Inside a gearbox, an 8 mm copper oil pipe needs a support along its length so that it doesn't shake at its fitting. The tip of an M8 screw stands 17 mm down out of the iron deck above; taking its axis at the deck's underside as datum, the pipe's axis runs level, 19 mm below the deck, and passes 49 mm to one side of the screw. The pipe and its oil weigh less than 1 N, everything is wet with warm oil, and one is needed in each of 60 gearboxes a year.

The load is small, so stiffness and easy fitting matter more than strength. An angle of 2 mm S235 sheet, cut by laser and bent once, links screw and pipe in one piece; it is blackened.

The foot lies flat under the deck with a 9 mm hole for the M8 screw. It is 25 mm wide, and the leg's inner face stands 14 mm from the screw's axis, clear of a nut 13 mm across flats. The leg hangs 28 mm down and extends to the pipe, 49 mm to the side.

There the pipe passes through an 8.2 mm hole, which steadies it but lets it slide in from its end. A rim of about 5 mm remains round the hole. The leg's free corner on the screw's side is cut off at a slant, where it carries nothing.

The model, in CadQuery:

```python
"""Pipe hanger. Hangs on the tip of the M8 screw and carries the oil pipe.

Drawn upside down: the origin is on the screw's axis at the deck's underside, and z points down."""

from math import cos, radians, sin
import cadquery as cq


def polar(radius, angle, centre=(0, 0)):
    return centre[0] + radius * cos(radians(angle)), centre[1] + radius * sin(radians(angle))


CLEARANCE = {3: 3.4, 5: 5.5, 6: 6.6, 8: 9, 12: 13.5}
UPPER_DECK = (619, 645)
MOTOR_AT = (-182, 0)
RETAINER_SCREWS = [polar(72, 30), polar(78, 143), polar(72, 265)]
PIPE_D = 8
RISER_Y = 85
BRACKET_THICK = 2
TEE_Z = 600
PIPE_EYE = PIPE_D + 0.2
BRACKET_FOOT = (-16, 9)
BRACKET_RIM = 9

# The eye as (x, height), seen from the screw that the hanger hangs on
HANGER_EYE = (RISER_Y - MOTOR_AT[1] - RETAINER_SCREWS[0][1], UPPER_DECK[0] - TEE_Z)


def stay_taper(eye):
    """The corner that is cut off a stay's leg, as (x, height)."""
    x, height = eye
    side, top = -BRACKET_RIM if x > 0 else BRACKET_RIM, height + BRACKET_RIM
    return [(side, 5 * BRACKET_THICK), (side, top), (side + x, top)]


eye = HANGER_EYE

(x, height), (y, toe), thickness = eye, BRACKET_FOOT, BRACKET_THICK
top = height + BRACKET_RIM

# Bent strip: foot and leg
stay = (
    cq.Workplane("YZ")
    .workplane(offset=min(x, 0) - BRACKET_RIM)
    .moveTo(y + 2 * thickness, 0)
    .lineTo(toe, 0)
    .lineTo(toe, thickness)
    .lineTo(y + 2 * thickness, thickness)
    .tangentArcPoint((-thickness, thickness))
    .lineTo(y + thickness, top)
    .lineTo(y, top)
    .lineTo(y, 2 * thickness)
    .tangentArcPoint((2 * thickness, -2 * thickness))
    .close()
    .extrude(abs(x) + 2 * BRACKET_RIM)
)

# Taper and pipe eye in the leg
leg = cq.Workplane("XZ", origin=(0, y, 0))
stay = stay.cut(leg.polyline(stay_taper(eye)).close().extrude(-thickness))
stay = stay.cut(leg.moveTo(x, height).circle(PIPE_EYE / 2).extrude(-thickness))

# Screw hole in the foot
stay = stay.cut(cq.Workplane("XY").circle(CLEARANCE[8] / 2).extrude(thickness))

result = stay
```
